An exoskeleton's hips are set in and out along a slotted bar. This piece rides on the bar's rear face, spreads the pressure of the clamping screws, and is pulled along by an adjusting screw.

- Datum: the centre of four M6 clamping screws, in a pattern 36 mm along the bar by 26 mm up. They pass through the piece, under 12 mm washers.
- Adjusting screw: M6, along the bar through the pattern's centre, 7.5 mm behind the bar's face. It turns in place and enters from the outer end.
- Travel is 35 mm each way. The screw's tip lies 15 mm outward of the datum at the narrowest setting and 55 mm inward at the widest.
- Room: 25.9 mm outward of the datum and 30 mm inward; the bar is 54 mm high.
- Load: the clamped joint passes 110 N m about the bar's length. The adjusting screw turns only when the clamp is eased.
- Number: 100 a year.

A separate washer plate and nut would do the same two jobs with more pieces to line up. One length of 40 x 15 mm flat bar does both. In 6061-T6 it only needs sawing to 50 mm and drilling in a jig, and its middle already lies at the adjusting screw's 7.5 mm.

Four 6.6 mm holes take the clamping screws. The 110 N m over their 26 mm spacing pulls 2.1 kN on each of two. Their tightening must exceed that, and it sets the pressure: fully tightened, an M6 screw of class 10.9 pulls about 15 kN, or 190 MPa under a washer. 6061-T6 yields at about 275 MPa, so the washers don't sink in.

The adjusting thread is cut only in the outer 15 mm; the other 35 mm are bored clear at 6.6 mm. At the narrowest setting the screw's tip still fills 10 mm of thread, enough for a screw that moves a loosened slide. Between that bore and each clamping hole 6.4 mm of metal remain.

CAD program (build123d, mm):

```python
"""Width nut. The origin is the middle of its inner end, 25 mm inward of the datum and 7.5 mm behind the bar's face; x points outward, z rearward."""

from build123d import *

PITCH = {2: 0.4, 2.5: 0.45, 3: 0.5, 4: 0.7, 5: 0.8, 6: 1, 8: 1.25}
TAP_DRILL = {2: 1.6, 2.5: 2.05, 3: 2.5, 4: 3.3, 5: 4.2, 6: 5, 8: 6.8}
CLEAR = {2.5: 2.9, 3: 3.4, 4: 4.5, 5: 5.5, 6: 6.6, 8: 9}
SLIDE_X = (47, 83)
SLIDE_H = (-62, -36)
NUT_BAR, NUT_L, NUT_THREAD = (40, 15), 50, 15  # with the clamping screws eased, the M6 adjusting screw winds the hip in and out
DOWN = (Align.CENTER, Align.CENTER, Align.MAX)


def facing(point, way):
    return Plane(point, z_dir=way).location


def drill(spots, d, depth):
    with Locations(spots):
        Cylinder(d / 2, depth, align=DOWN, mode=Mode.SUBTRACT)


def tap(spots, size, depth):
    """A thread, and its core hole three pitches deeper."""
    drill(spots, size, depth)
    drill(spots, TAP_DRILL[size], depth + 3 * PITCH[size])


SPINDLE_H = sum(SLIDE_H) / 2
NUT_HOLES = [Pos(NUT_L / 2 + x - sum(SLIDE_X) / 2, h - SPINDLE_H, NUT_BAR[1] / 2) for x in SLIDE_X for h in SLIDE_H]


def bar_end(x):
    return facing((x, 0, 0), (1 if x else -1, 0, 0))


with BuildPart() as block:
    Box(NUT_L, *NUT_BAR, align=(Align.MIN, Align.CENTER, Align.CENTER))
    drill(NUT_HOLES, CLEAR[6], NUT_BAR[1])
    drill(bar_end(0), CLEAR[6], NUT_L - NUT_THREAD)
    tap(bar_end(NUT_L), 6, NUT_THREAD)

result = block.part
```
